I need the ledge that a small drop door shuts up against, inside a formed ABS bait chamber. It should overlap the door on all four edges, lie 0.5 mm above it, and let soft bait slide off.

Datum: the door's hinge axis, x forward, heights from the shut door's top face. The door covers x = -2.7 to 72.2 mm and is 116 wide. At height 8.5 the chamber's inside runs from x = -4.4 to 76.4 and is 118.8 wide, with corners of about 4 mm radius. Its walls spread 2.6° each going down, and it is open below. The mouth above, x = 4 to 68 and 102 wide, may be narrowed by 0.5 at most.

Up to 8 N of wet bait passes over it, and a hand pushes the door up. Lake water and spray. 200 a year.

The ledge must fit a tapered chamber yet lie flat over the door. I rout it from 8 mm ABS plate, which bonds to the ABS chamber and gives a true underside. One set-up cuts everything.

Outside it measures 80 x 118 mm with 4 mm corners, 0.8 less each way than the chamber at the ledge's top. It goes in from below, where the walls stand wider. Gap-filling adhesive takes up the difference, so a shim on the shut door sets the height and the taper does not.

The opening is 64 x 102, the same as the mouth. With the ledge against the aft wall it laps the door by 7 mm at the sides, 4.6 at the free edge and 6.3 at the hinge. A 6.5 mm bevel at 45° sheds the bait. It leaves a 1.5 mm land at the wall and a 1.5 mm upright edge at the opening.

CAD program (FreeCAD, mm):

```python
"""Chamber sill. It goes in loose, and is bonded with gap-filling polyurethane while it lies against the aft wall, on a shim on the latched door.
It laps all four edges of the door, which shuts against it; its bevel sheds the bait.
Drawn midway between the chamber's end walls, with the door's hinge axis at x = 45 and the sill's underside at z = 0, which is 0.5 above the shut door;
against the aft wall it lies 0.4 further aft. The heights among the constants count from the boat's keels."""

import math
import FreeCAD as App
import Part
from FreeCAD import Vector

WALL = 3
DRAFT = 2.6
SLOPE = math.tan(math.radians(DRAFT))
DOOR_T = 1
CURL_R = 1.65
CHAMBER_X, CHAMBER_HALF, CHAMBER_R, CHAMBER_LEDGE, CHAMBER_Z, REAR_AXIS = (49, 113), 51, 5, 7, 236, (45, 194)
SILL_Z, SILL_T, SILL_BEVEL, SILL_GAP = REAR_AXIS[1] + CURL_R + DOOR_T + 0.5, 8, 6.5, 0.4  # the shut rear door lies 0.5 under its sill


def oblong(x0, x1, y0, y1, r):
    """A rectangle with round corners."""
    m = r * (1 - math.sqrt(0.5))

    def line(xa, ya, xb, yb):
        return Part.LineSegment(Vector(xa, ya, 0), Vector(xb, yb, 0)).toShape()

    def arc(xa, ya, xm, ym, xb, yb):
        return Part.Arc(Vector(xa, ya, 0), Vector(xm, ym, 0), Vector(xb, yb, 0)).toShape()

    return Part.Face(Part.Wire([
        line(x0 + r, y0, x1 - r, y0),
        arc(x1 - r, y0, x1 - m, y0 + m, x1, y0 + r),
        line(x1, y0 + r, x1, y1 - r),
        arc(x1, y1 - r, x1 - m, y1 - m, x1 - r, y1),
        line(x1 - r, y1, x0 + r, y1),
        arc(x0 + r, y1, x0 + m, y1 - m, x0, y1 - r),
        line(x0, y1 - r, x0, y0 + r),
        arc(x0, y0 + r, x0 + m, y0 + m, x0 + r, y0),
    ]))


def chamber_plan(by=0, r=None):
    """The way into the rear chamber, grown by so much."""
    return oblong(CHAMBER_X[0] - by, CHAMBER_X[1] + by, -CHAMBER_HALF - by, CHAMBER_HALF + by, r or CHAMBER_R + by)


def sill_plan():
    """The chamber's inside at the sill's top, less a gap for the adhesive."""
    by = SLOPE * (CHAMBER_Z - SILL_Z - SILL_T) - SILL_GAP
    return chamber_plan(CHAMBER_LEDGE + by, WALL + by)


def on_inner_rim(edge):
    """Whether the edge runs round the opening at the sill's top."""
    c = edge.CenterOfMass
    return (edge.BoundBox.ZMin > SILL_T - 0.01
            and CHAMBER_X[0] - 0.01 < c.x < CHAMBER_X[1] + 0.01
            and abs(c.y) < CHAMBER_HALF + 0.01)


up = Vector(0, 0, SILL_T)
sill = sill_plan().extrude(up).cut(chamber_plan().extrude(up))
sill = sill.makeChamfer(SILL_BEVEL, [e for e in sill.Edges if on_inner_rim(e)])

result = sill
Part.show(result)
```
